This arm carries a dispensing head up and down two rods. Datum: midway between the rods, z = 0 at the arm's underside, y to the rear.

- Rods of 8 mm at x = ±19, y = 0, each with a ball bush 15 x 45. The bushes may hang down to z = -18.
- A stop plate lies at z = 31; the arm must reach it after rising 1 mm. It descends 50 mm.
- A 6 mm lift screw at (0, 20). Its nut supports the arm from below over y = 13 to 27, unattached, so that the arm can stay behind if the tips touch something.
- A fixed 4 mm pin passes at (18, 20).
- The head's flat rear face at y = -61.4, with M3 threads at x = -13 and 22, z = 6.5.
- A sensor's nose at x = 0, y = 32, z = 22 to 27, needs a 1 mm gap.

The head weighs about 3 N, centred 104 mm in front of the rods. We build 500 a year.

The head hangs far out, so what matters is that the bushes and the head's face stay square. One milled piece of 6061-T6 holds both.

The height is 30 mm, which leaves the 1 mm to the stop plate. The bush seats, 15.03 mm wide and 28 mm deep, end on a 2 mm shoulder with a 12 mm hole for the rod. The bushes are glued in and hang 17 mm below.

A neck 17 mm wide leads to a pad 62 mm wide and 8 mm thick, with two 3.4 mm holes for the head's screws. Stress is no issue: 3 N x 93 mm / (17 x 30²/6) = 0.11 MPa.

A lug behind the rods, x = ±12, rests on the nut. The lift screw passes through a 7 mm hole. The lug's side leaves 4 mm to the pin, and its end at y = 31 passes the sensor with the 1 mm gap.

CAD program (build123d, mm):

```python
"""Lift arm."""

from math import radians, tan
from build123d import *

Y = Vector(0, 1, 0)
Z = Vector(0, 0, 1)
CUT = Mode.SUBTRACT
BUSH_SEAT = 15.03
TIP_X = -16  # the line of the head's tips, in the machine's coordinates
DECK_Z = 70
NEST = Vector(83, 68.5, 87)
NEST_W = 86.2
SBS_W = 85.48
BLOCK_H = 13
LIFT = Vector(-90, 172, DECK_Z + BLOCK_H)
ROD_X = (-19, 19)
LEAD_Y = 20
ARM_Z = 162
ARM_H = 30
BUSH_DEPTH = 28
HEAD = Vector(TIP_X, NEST.Y + (SBS_W - NEST_W) / 2, 153)  # middle of the row of tips, at the head's underside
HEAD_W = 85
HEAD_SCREWS, HEAD_SCREW_Z, MOUNT_T = (-87, -52), 15.5, 8


def rect(x0, x1, y0, y1, r=0, mode=Mode.ADD):
    with Locations(((x0 + x1) / 2, (y0 + y1) / 2)):
        RectangleRounded(x1 - x0, y1 - y0, r, mode=mode) if r else Rectangle(x1 - x0, y1 - y0, mode=mode)


def aim(point, way=Z):
    return Location(Plane(tuple(Vector(point)), z_dir=way))


def pegs(points, d, length, way=Z, taper=0, mode=Mode.ADD):
    """Round bosses that run from the points along way."""
    with Locations(*(aim(p, way) for p in points)):
        size = (Align.CENTER, Align.CENTER, Align.MIN)
        if taper:
            Cone(d / 2, d / 2 - length * tan(radians(taper)), length, align=size, mode=mode)
        else:
            Cylinder(d / 2, length, align=size, mode=mode)


def holes(points, d, depth, way=Z, taper=0):
    pegs(points, d, depth, way, taper, CUT)


def corner(sketch, *points):
    return [sketch.vertices().sort_by_distance(Vector(p))[0] for p in points]


front, (a, b) = HEAD.Y + HEAD_W / 2 - LIFT.Y, (HEAD.X + x - LIFT.X for x in HEAD_SCREWS)
with BuildPart() as arm:
    with BuildSketch() as plan:
        SlotCenterToCenter(ROD_X[1] - ROD_X[0], 21)
        rect(-12, 12, 0, LEAD_Y + 11)
        rect(a + 9, b - 9, front, 0)
        rect(a - 7, b + 20, front, front + MOUNT_T)
        fillet(corner(plan, *((x, y) for x in (-12, 12) for y in (10.5, LEAD_Y + 11)), *((x, y) for x in (a + 9, b - 9) for y in (-10.5, front + MOUNT_T))), 5)
    extrude(amount=ARM_H)
    holes([(x, 0, 0) for x in ROD_X], BUSH_SEAT, BUSH_DEPTH)
    holes([(x, 0, 0) for x in ROD_X], 12, ARM_H)
    holes([(0, LEAD_Y, 0)], 7, ARM_H)
    holes([(x, front, HEAD.Z + HEAD_SCREW_Z - ARM_Z) for x in (a, b)], 3.4, MOUNT_T, Y)

result = arm.part
```
